Three short gear shafts in a robot's wrist each run in two 6205 ball bearings (52 outside, 15 wide), and this part holds the pair in an aluminium wall, 1,200 a year. From the wall's face it enters an 80 mm bore and is held by four M6 screws on a 94 circle, in a pocket at least 112 across where a spur gear turns 22 outside the face; inward, the shaft's bevel gear begins at 68. The bevel pushes sideways with up to 1.4 kN at 79 inward. One of the three also carries a large bearing on its outside, 80 in bore, from 30 to 46 inward.

The bevel hangs beyond its bearings, so I set these as far apart as the room allows: 51 between centres, the inner one 24 from the push. From that push it carries 1.4 × (1 + 24 / 51) = 2.1 kN, which a 6205 bears easily.

The cartridge is turned from C45, so that hard bearing rings press into steel and the wrist's aluminium sees only a large, still fit. Its shell reaches 66 inward and stops 2 short of the bevel. One 52 mm bore takes both bearings in a single cut, which keeps them in line. A lip of 46 stops the inner one, and a circlip groove holds the outer.

Outside it measures 79.98, so it slides into the wall, and the large bearing can be pushed onto it. The wall of the shell there is 14 thick. The flange is 108 across and 9 thick, clear of the pocket and of the gear.

The model, in build123d:

```python
"""Bearing cartridge. z runs outward along the shaft, with the wall's face at z = 110 and the shell's inward end at z = 44."""

import math
from typing import NamedTuple
from build123d import *

def polar(r, angle, centre=(0, 0)):
    return centre[0] + r * math.cos(math.radians(angle)), centre[1] + r * math.sin(math.radians(angle))


def ring_of(d, count, start=0, centre=(0, 0)):
    return [polar(d / 2, start + 360 * k / count, centre) for k in range(count)]


class Holes(NamedTuple):
    """Like holes along a plane's normal, from start to end. Threaded ones are tapped as far as tap."""
    plane: Plane
    spots: list
    d: float
    start: float
    end: float
    tap: float | None = None
    fine: float = 0
    reamed: bool = False

    @property
    def pitch(self):
        return self.fine or {3: 0.5, 4: 0.7, 5: 0.8, 6: 1, 8: 1.25, 10: 1.5, 12: 1.75, 16: 2}[self.d]


ACROSS = Plane.XY
grip = 0.012
cheek_floor = 110
cartridge_d = 80
cartridge_flange = (108, 9)
cartridge_spots = ring_of(94, 4, 45)
cartridge_bearings = (48, 99)
b6205 = (25, 52, 15)


def turned(outline, plane=ACROSS, mode=Mode.ADD):
    """Revolves corners (r, z), or (r, z, fillet), about the plane's normal."""
    with BuildSketch(Plane(plane.origin, plane.x_dir, -plane.y_dir)) as half:
        Polygon(*[p[:2] for p in outline], align=None)
        for r, z, radius in (p for p in outline if len(p) == 3):
            fillet(half.vertices().sort_by_distance((r, z))[0], radius)
    revolve(half.sketch, Axis(plane.origin, plane.z_dir), mode=mode)


def rod(d, start, end, spots=((0, 0),), plane=ACROSS, mode=Mode.ADD):
    with Locations(*[plane.location * Pos(x, y, (start + end) / 2) for x, y in spots]):
        Cylinder(d / 2, abs(end - start), mode=mode)


def bore(d, start, end, spots=((0, 0),), plane=ACROSS):
    rod(d, start, end, spots, plane, Mode.SUBTRACT)


def drill(*groups):
    cutters = []
    for h in groups:
        mouth, r = h.start + math.copysign(0.5, h.start - h.end), h.d / 2
        side = [(r, h.end)] if h.tap in (None, h.end) else [(r, h.tap), (r - h.pitch / 2, h.tap), (r - h.pitch / 2, h.end)]
        with BuildPart(mode=Mode.PRIVATE) as hole:
            turned([(0, mouth), (r, mouth), *side, (0, h.end)])
        cutters += [h.plane.location * Pos(*at) * hole.part for at in h.spots]
    add(cutters, mode=Mode.SUBTRACT)


def stepped(outer, inner=(), lead=0.5):
    """The outline of a turned piece from its steps (diameter, from, to), with a lead-in chamfer on each outside corner."""
    inner = inner or [(0, outer[0][1], outer[-1][2])]
    points = [Vector(d / 2, z) for d, *ends in outer for z in ends] + [Vector(d / 2, z) for d, *ends in inner for z in ends][::-1]
    outline = []
    for before, p, after in zip(points[-1:] + points, points, points[1:] + points[:1]):
        c = min(lead, 0.4 * (p - before).length, 0.4 * (after - p).length)
        broken = p.X > 0 and (p - before).cross(after - p).Z > 0
        outline += [p + (q - p).normalized() * c for q in (before, after)] if broken else [p]
    return [(round(p.X, 3), round(p.Y, 3)) for p in outline]


cartridge_top = cheek_floor + cartridge_flange[1]
gear_foot = cartridge_bearings[1] + b6205[2]
cartridge_outline = stepped([(cartridge_d - 0.02, 44, cheek_floor), (cartridge_flange[0], cheek_floor, cartridge_top)], [(46, 44, cartridge_bearings[0]), (b6205[1] - grip, cartridge_bearings[0], cartridge_top)], 0.8)
cartridge_groove = (55, gear_foot + 0.1, gear_foot + 2.25)  # DIN 472
cartridge_holes = Holes(ACROSS, cartridge_spots, 6.6, cartridge_top, cheek_floor)

with BuildPart() as cartridge:
    turned(cartridge_outline)
    bore(*cartridge_groove)
    drill(cartridge_holes)

result = cartridge.part
```
